Fixed on its lower hinge, this part makes a right-hung 13 kg refrigerator door shut itself from 70 degrees or less, yet stay open at 90 and swing to 115. It stands on the hinge plate round a hexagon pin, 11 mm across flats and 19 mm high, with a corner toward the shut door's free edge; above that plate, a door plate's 16.5 mm eye turns round it from 1 to 6 mm, a 13 mm roller runs on its free-edge side from 10.6 to 15.6 mm, and the 18 mm flange of the door's bush rests at 19.5 mm. The roller is sprung inward with 158 N when the door is shut and 212 N when 7 mm further out, the eye can press with 2,500 N at the stop, and the room, which turns with the door, ends 17.7 mm from the axis toward the door's front, 13.2 mm toward its back and 14.7 mm toward its hinged edge; plan for 125,000 openings and 3,000 parts a year.

Opening the door has to load the spring that then shuts it. From the shut position the edge lifts the roller 7 mm to a crest at 84 degrees. That stores 185 N x 7 mm = 1.3 J, a mean closing torque of 0.9 N m. Past the crest the edge drops by about 0.2 mm to a constant 17 mm radius, where the roller gives no torque and the door stays.

Pressing and sintering forms the curved edge and the hexagon hole together. Hardening is needed because the roller bears up to 212 N on a line 5 mm long.

A 16 mm hub, 10 mm high, passes through the eye and lifts the disc 4 mm clear of the door's plate. The load at the stop is 2,500 / (16 x 5) = 31 MPa on it. The 9.5 mm disc reaches up to the bush, and its smallest radius of 9 mm supports the whole flange.

The model, in build123d:

```python
"""Closer cam."""

import math
from build123d import *

WIDEST = 115
HINGE_Z = 56
PIN_AF = 11
CAM_LOW, CAM_HIGH, CAM_Z, CAM_HUB, CAM_AF = 9, 17, (66, 75.5), 16, PIN_AF + 0.16
CAM_CREST, DETENT = 84, 0.25  # the crest stands so far over the dwell, and keeps the door open
PIN_TOP = 30


def polar(r, angle):
    return r * math.cos(math.radians(angle)), r * math.sin(math.radians(angle))


def rod(d, length, at=(0, 0, 0), way=(0, 0, 1)):
    return Solid.make_cylinder(d / 2, length, Plane(at, z_dir=way))


CUT = Mode.SUBTRACT


def cam_outline():
    """The roller stands at 180 degrees when the door is shut, climbs over the crest, then runs on a dwell."""
    start, crest, end, top = 170, 180 + CAM_CREST, 188 + WIDEST, CAM_HIGH + DETENT
    with BuildSketch() as outline:
        with BuildLine():
            ThreePointArc(polar(CAM_LOW, start), polar((CAM_LOW + top) / 2, (start + crest) / 2), polar(top, crest))
            Line(polar(top, crest), polar(CAM_HIGH, crest + 4))
            CenterArc((0, 0), CAM_HIGH, crest + 4, end - crest - 4)
            Line(polar(CAM_HIGH, end), (CAM_LOW, 0))
            CenterArc((0, 0), CAM_LOW, 0, start)
        make_face()
        fillet(outline.vertices().sort_by_distance(polar(top, crest))[0], 2)
    return outline.sketch


with BuildPart() as cam:
    with BuildSketch(Plane.XY.offset(CAM_Z[0] - HINGE_Z)):
        add(cam_outline())
    extrude(amount=CAM_Z[1] - CAM_Z[0])
    add(rod(CAM_HUB, CAM_Z[0] - HINGE_Z))
    with BuildSketch():
        RegularPolygon(CAM_AF / 2, 6, major_radius=False)
    extrude(amount=PIN_TOP, mode=CUT)

result = cam.part
```
